This beam joins the two front arm hinges of a spraying drone and carries cables. 30,000 a year. Datum: its centre; x aft, y right, z up, in mm; both sides alike.
- A hinge housing forks over each end with a 70.1 gap. Its face crosses the centre line at y 153.7, at 27.5° to square, with the aft side longer.
- Sleeves of 10 diameter pass upright at (14.5, 139.9), (-17.9, 128.6) and (-7.2, 101.5).
- Aft face: M6 screws at y 132 and 157, z ±26; 25 cable hole at y 149, z 0.
- Front face: M4 screws at y 22 and 66, z 26; 25 cable holes at y 96 and 126, z 0.
- Top: M4 screws at (±8, 0) for a load cell and, on the right only, (10, 34) for a clip.
- At the innermost sleeves each arm bends the beam upward with up to 370 N m.
- Fertiliser mist and hosing.

The beam needs bending strength, room for cables and threads in many places, all along one constant section. That suits an extrusion in 6061-T6, sawn to the 27.5° mitres, drilled in a jig and anodised against fertiliser.

The box is 64 mm wide and 70 mm high, so it fills the fork with 0.1 mm to spare; it is extruded 0.4 mm over on top and bottom and machined to that height. Side walls are 2.5 mm, top and bottom 3 mm. At a sleeve hole the section modulus is still about 19,000 mm3, so 370 N m gives about 20 MPa.

A 2.5 mm wall is too thin for an M6 thread. Rails inside the corners thicken the side walls to 8 mm at z ±26, where the screws sit, and the middle of the roof is 5 mm for the load cell. The large cable holes lie at mid-height, where bending stress is lowest. The outer front pair is milled out through the mitre as open notches, at the full 25 mm width, and their edges on both faces of the wall are rounded to 0.5 mm. A plain round hole would break through the end only 12 mm wide at the wall's outer face and 4 mm at its inner face. That would leave knife-edged points about 1 mm from the two 52 V feed cables that pass here. An open notch holds no grommet, so U-shaped rubber edging is glued on before the cables go in. Its lips are 3 mm long, to clear the grommet in the next hole.

The model, in FreeCAD:

```python
"""Front beam."""

import math
import FreeCAD as App
import Part
from FreeCAD import Vector

STOCK = 0.4  # on cast and extruded faces that are machined
HINGE = (-272, 222, 482)
SWEEP = 27.5
DIHEDRAL = 5
BEAM_W, BEAM_H, BEAM_WALL, BEAM_FLOOR = 64, 70, 2.5, 3
RAIL_Z, RAIL_W, RAIL_T, ROOF_T = 26, 11, 8, 5  # screw rails inside the cross beams
BEAM_END = (-54, 44.5)  # middle of a cross beam's mitred end, from the fold axis
CRUSH_D = 10
CORNER_BOLTS = ((-73, 38), (-68, 72), (-97, 75))
CORNER_HOLE = CRUSH_D + 0.02
GUSSET_SCREW_Y = (132, 157)
LOOM_Y, LOOM_Z = 149, 0  # way from side beam into cross beam
BEAM_PORT_Y, BEAM_PORT_D = (96, 126), 25
NOTCH_ROUND = 0.5  # on the edges of the outer front ports, which take rubber edging
CLIP_AT = (10, 34)
ROOT_TAIL = -45
FRONT_CELL_X = 50
CELL_SCREWS = (-58, -42)
DECK_SCREW_Y = (-66, -22, 22, 66)


def sketch(points, r, y):
    """A polygon of (x, z) with rounded corners, drawn at y."""
    flat = [Vector(p[0], y, p[1]) for p in points]
    bends, edges = [], []
    for k, point in enumerate(flat):
        a = (point - flat[k - 1]).normalize()
        b = (flat[(k + 1) % len(flat)] - point).normalize()
        turn = a.getAngle(b)
        run = r * math.tan(turn / 2)
        middle = point + (b - a).normalize() * (r / math.cos(turn / 2) - r)
        bends.append((point - a * run, middle, point + b * run))
    for (start, middle, end), following in zip(bends, bends[1:] + bends[:1]):
        edges.append(Part.Arc(start, middle, end).toShape())
        edges.append(Part.LineSegment(end, following[0]).toShape())
    return Part.Face(Part.Wire(edges))


def cross_beam(half):
    length = half + BEAM_W
    x, z, rail, roof = BEAM_W / 2 - BEAM_WALL, BEAM_H / 2 - BEAM_FLOOR, BEAM_W / 2 - RAIL_T, BEAM_H / 2 - ROOF_T
    quarter = [(x, RAIL_Z - RAIL_W / 2 - 1), (rail, RAIL_Z - RAIL_W / 2), (rail, z)]
    wall = [(a, -b) for a, b in reversed(quarter)] + quarter
    inside = [*wall, (14, z), (12, roof), (-12, roof), (-14, z), *[(-a, b) for a, b in reversed(wall)]]
    w, h = BEAM_W / 2, BEAM_H / 2 + STOCK
    outside = [(-w, -h), (w, -h), (w, h), (-w, h)]
    along = Vector(0, 2 * length, 0)
    return sketch(outside, 2, -length).extrude(along).cut(sketch(inside, 1, -length).extrude(along))


def bore(x, y, z, normal, d, depth):
    """Runs from a face into the beam, against the face's normal."""
    return Part.makeCylinder(d / 2, depth + 0.5, Vector(x, y, z) + normal * 0.5, normal * -1)


def cross_beam_bores(middle, heading):
    outer, inner, top = Vector(-1, 0, 0), Vector(1, 0, 0), Vector(0, 0, 1)
    w, h = BEAM_W / 2, BEAM_H / 2
    on_top = [*[(FRONT_CELL_X + x, 0) for x in CELL_SCREWS], CLIP_AT]
    bores = [bore(-w, y, RAIL_Z, outer, 4, RAIL_T + 2) for y in DECK_SCREW_Y]
    bores += [bore(x, y, h, top, 4, RAIL_T + 2) for x, y in on_top]
    for side in (-1, 1):
        bores.append(bore(-w, side * BEAM_PORT_Y[0], 0, outer, BEAM_PORT_D, ROOF_T + 1))  # the outer two at the front are milled
        for x, y in CORNER_BOLTS:
            p = middle + heading.multVec(Vector(x - BEAM_END[0], y - BEAM_END[1], 0))
            bores.append(bore(p.x, side * p.y, h, top, CORNER_HOLE, BEAM_H + 0.5))
        bores += [bore(w, side * y, z, inner, 6, RAIL_T + 2) for y in GUSSET_SCREW_Y for z in (-RAIL_Z, RAIL_Z)]
        bores.append(bore(w, side * LOOM_Y, LOOM_Z, inner, BEAM_PORT_D, BEAM_WALL + 1))
    return bores


def notch(side, port):
    x, r = -BEAM_W / 2 - 1, BEAM_PORT_D / 2
    y0, y1 = side * port, side * (port + BEAM_PORT_D)
    arc = Part.Arc(Vector(x, y0, r), Vector(x, side * (port - r), 0), Vector(x, y0, -r)).toShape()
    lines = Part.makePolygon([Vector(x, y0, -r), Vector(x, y1, -r), Vector(x, y1, r), Vector(x, y0, r)])
    return Part.Face(Part.Wire([arc] + lines.Edges)).extrude(Vector(BEAM_WALL + 2, 0, 0))


# the fold axis leans by the dihedral about the root's tail
heading = App.Rotation(Vector(0, 0, 1), 90 + SWEEP)
reach = BEAM_END[0] - ROOT_TAIL + ROOT_TAIL * math.cos(math.radians(DIHEDRAL))
half = HINGE[1] + heading.multVec(Vector(reach, BEAM_END[1], 0)).y
mitre = -BEAM_W * math.tan(math.radians(SWEEP))

ends = Part.Face(Part.makePolygon([
    Vector(-BEAM_W, -half - mitre, -BEAM_H / 2),
    Vector(BEAM_W, -half + mitre, -BEAM_H / 2),
    Vector(BEAM_W, half - mitre, -BEAM_H / 2),
    Vector(-BEAM_W, half + mitre, -BEAM_H / 2),
    Vector(-BEAM_W, -half - mitre, -BEAM_H / 2),
])).extrude(Vector(0, 0, BEAM_H))
part = cross_beam(half).common(ends)
part = part.cut(cross_beam_bores(Vector(0, half, 0), heading))

port = BEAM_PORT_Y[1]
part = part.cut([notch(side, port) for side in (-1, 1)])  # notches, open through the mitre at their full width
rims = [e for e in part.Edges
        if e.BoundBox.XLength < 0.01 and e.CenterOfMass.x < BEAM_WALL + 1 - BEAM_W / 2
        and abs(e.CenterOfMass.y) > port - BEAM_PORT_D / 2 - 1
        and abs(e.CenterOfMass.z) < BEAM_PORT_D / 2 + 1]  # on both faces of the wall
result = part.makeFillet(NOTCH_ROUND, rims)
Part.show(result)
```
